Each of a substation's two cabinet doors has a 450 mm stay, pivoted on the cabinet. Its far end slides along the inside of the door in the track wanted here. Datum: hinge axis, distances along the door, in mm.
- The stay's pin is Ø8 with a head of Ø14. It runs 25 behind the door's inner skin.
- The stay is a flat of 25 × 6, with round ends centred on its pins. Along the door's foot runs a foam seal, 10 thick on the skin, whose inner edge lies 3 higher than the stay's underside.
- On the wider door the pin stands at 686 when shut and 266 at 120° open; on the other, at 679 and 272. One part must suit both.
- The track has 6 mm of height, between the stay and the pin's head.
- It stops the door at 120°, where the stay pulls with up to 1.03 kN.
- A gust that blows the open door shut pushes the pin away from the hinge and about 21° toward the skin. The door must then hold by itself until a hand frees it.
- Quantity 600 a year; outdoor cabinets, −45 to +40 °C.

The pin travels 420 mm on the wider door and 407 on the other. A slot of 425 between its end centres covers both, and its end at the hinge side is the stop at 120°. The slot is 8.5 wide, so the 8 mm pin slides and its 14 mm head can't drop through.

From that same end a short branch, 17 long, leads off at 40° toward the door's skin. A gust pushes the pin that way, so it runs into the branch and the door stays open. A hand leads it back into the long slot. About 10 mm of metal remains between branch and skin.

The stay limits the branch's length. At the end of a branch of 20 the pin's centre is 12.1 from the skin, but the stay's round end reaches 12.5 beyond that centre, so it strikes the skin 0.4 early. At 17 the centre stops 14.1 from the skin. That leaves 1.6 between stay and skin, and the pin still sits 5 past the tip between the two slots.

The stay's end still reaches into the seal there. The seal's designer is therefore asked to cut its inner edge back by 4, from 20 on the hinge side of the slot's end to 40 beyond it. The edge then lies 1 below the stay.

The track is a flat strip of S235, 660 × 50 × 4, laser-cut with both slots and welded edge-on to the door. The width of 50 puts the slot 25 from the skin. At the stop the pin presses with 1,030 / (8 × 4) = 32 MPa. The strip runs on 210 past the slot's end at the hinge side. It is painted with the door.

CAD program (build123d, mm):

```python
"""Stay track.

The origin is the centre of the slot's end at the hinge side, on the track's top face, not the hinge axis.
x runs away from the hinge, and the door's skin lies at y = -25.
"""

from math import cos, radians, sin
from build123d import *

UP, DOWN, RIGHT, LEFT, BACK, FRONT = (Vector(v) for v in ((0, 0, 1), (0, 0, -1), (1, 0, 0), (-1, 0, 0), (0, 1, 0), (0, -1, 0)))
CUT = Mode.SUBTRACT
STAY_PIN_D = 8
TRACK_ENDS, TRACK_W, TRACK_T, TRACK_SLOT, TRACK_CATCH = (-210, 450), 50, 4, 425, (17, -40)  # lengths along the track count from the slot's end at the hinge side; the catch: length, angle; at 20 long the stay would strike the skin


def polar(r, angle):
    return r * cos(radians(angle)), r * sin(radians(angle))


def both(half):
    return -half, half


def pad(sketch, span, axis="Z", mode=Mode.ADD):
    """Extrudes a sketch along an axis; its coordinates are the two others, in the order x, y, z."""
    plane, way = {"X": (Plane.YZ, RIGHT), "Y": (Plane.XZ, BACK), "Z": (Plane.XY, UP)}[axis]
    extrude(Pos(way * min(span)) * plane.location * sketch, abs(span[1] - span[0]), dir=way, mode=mode)


def outline(points, corner=0):
    with BuildSketch() as sketch:
        with BuildLine():
            Polyline(*points, close=True)
        make_face()
        if corner:
            fillet(sketch.vertices(), corner)
    return sketch.sketch


def rectangle(x, y, corner=0):
    return outline([(x[0], y[0]), (x[1], y[0]), (x[1], y[1]), (x[0], y[1])], corner)


def slot(a, b, width):
    with BuildSketch() as sketch:
        SlotCenterPoint((Vector(a) + Vector(b)) / 2, b, width)
    return sketch.sketch


with BuildPart() as part:  # a door that blows shut runs the stay's pin into the short branch, out of which a hand leads it
    pad(rectangle(TRACK_ENDS, both(TRACK_W / 2), 8), (-TRACK_T, 0))
    for end in ((TRACK_SLOT, 0), polar(*TRACK_CATCH)):
        pad(slot((0, 0), end, STAY_PIN_D + 0.5), (-TRACK_T, 0), mode=CUT)

result = part.part
```
